- Holds a blue acrylic light band under the base ring of a wheeled robot, and backs it against shoes.
- 480 a year, eight to a robot.
- Datum: the ring's underside, on the robot's axis; r outward, z up.
- Ring: ABS, 3 mm thick, inner edge at r = 232, with a 3.4 mm hole at r = 239 for each bracket.
- Band: a hoop 3 mm thick, inner face at r = 247, lower edge at z = -32. At each bracket it has two 5 mm eyes at z = -6, 2 degrees to each side of the hole. Above them a tab of the band stands in a 4 mm slot of the ring, with 0.5 mm of play inward and outward, which keeps the band on its bracket. An LED strip is glued over the eyes on the outside, so nothing may stand out of them.
- The band weighs 2 N. It grows by up to 0.3 mm in radius when warm and cracks under lasting stress, so it may hang but not be clamped.
- A shoe pushes inward with 50 N, 28 mm below the ring.
- Nothing may hang below the band. The bracket goes in from inside the hoop.

A mould that draws along the screw's hole and parts through the pegs' axes would need no slide, but 480 a year hardly pay for it, and the thick wedge would sink in it; the bracket is sintered in PA12 instead. It is printed lying on its side, which puts the kick's bending in the plane of the layers.

The pegs are 4 mm in 5 mm eyes, so the band hangs free. The face behind them stands at r = 246.7, which leaves 0.3 mm for the band to shrink when cold; when warm it grows away from the face. The pegs stand 3 mm out of that face and so reach 2.7 mm into the band.

One 2.9 mm tapping screw comes down through the ring. A 3 mm heel rises against the ring's inner edge, which sets the radius and stops the bracket from turning. A shoe tips the bracket about that edge, 7 mm from the screw: 50 x 28 / 7 = 200 N on 10 mm of thread.

The leg is 28 mm high and 3 mm thick at its foot. It thickens upward in a wedge, which gives the screw its depth and the leg a stiff root.

The part in CadQuery (millimetres):

```python
"""Band bracket. Hangs under the base ring on one screw, at its origin; x looks outward. Its heel lies against the ring's inner edge, its leg backs the light band, and its pegs carry it."""

import cadquery as cq

WALL = 3
RING_HOLE_R = 232
RING_BOLT_R = 239
BAND_R = 250
BAND_T = 3
BAND_BRACKET_SPAN = 3.5
BAND_BRACKET_H = 28
BAND_PLAY = 0.3
BAND_PEG_D = 4
BAND_PEG_SPAN = 2
BAND_PEG_DOWN = 6
BAND_PEG_CHAMFER = 0.5
PILOT = {2.2: 1.7, 2.9: 2.3, 3.5: 2.8}  # for tapping screws
SIDES = (1, -1)  # left, right


heel, face = RING_HOLE_R - WALL, BAND_R - BAND_T - BAND_PLAY
section = ((heel, WALL), (RING_HOLE_R, WALL), (RING_HOLE_R, 0), (face, 0), (face, -BAND_BRACKET_H), (face - WALL, -BAND_BRACKET_H), (heel, -WALL))
piece = (
    cq.Workplane("XZ")
    .polyline(section)
    .close()
    .revolve(2 * BAND_BRACKET_SPAN, (0, 0), (0, 1))
    .rotate((0, 0, 0), (0, 0, 1), -BAND_BRACKET_SPAN)
)

peg = (
    cq.Workplane("YZ", origin=(face - BAND_T, 0, -BAND_PEG_DOWN))
    .circle(BAND_PEG_D / 2)
    .extrude(2 * BAND_T)
    .faces(">X")
    .edges()
    .chamfer(BAND_PEG_CHAMFER)
)
for side in SIDES:
    piece = piece.union(peg.rotate((0, 0, 0), (0, 0, 1), side * BAND_PEG_SPAN))

pilot = cq.Workplane("XY").circle(PILOT[2.9] / 2).extrude(-BAND_BRACKET_H)

result = piece.translate((-RING_BOLT_R, 0, 0)).cut(pilot)
```
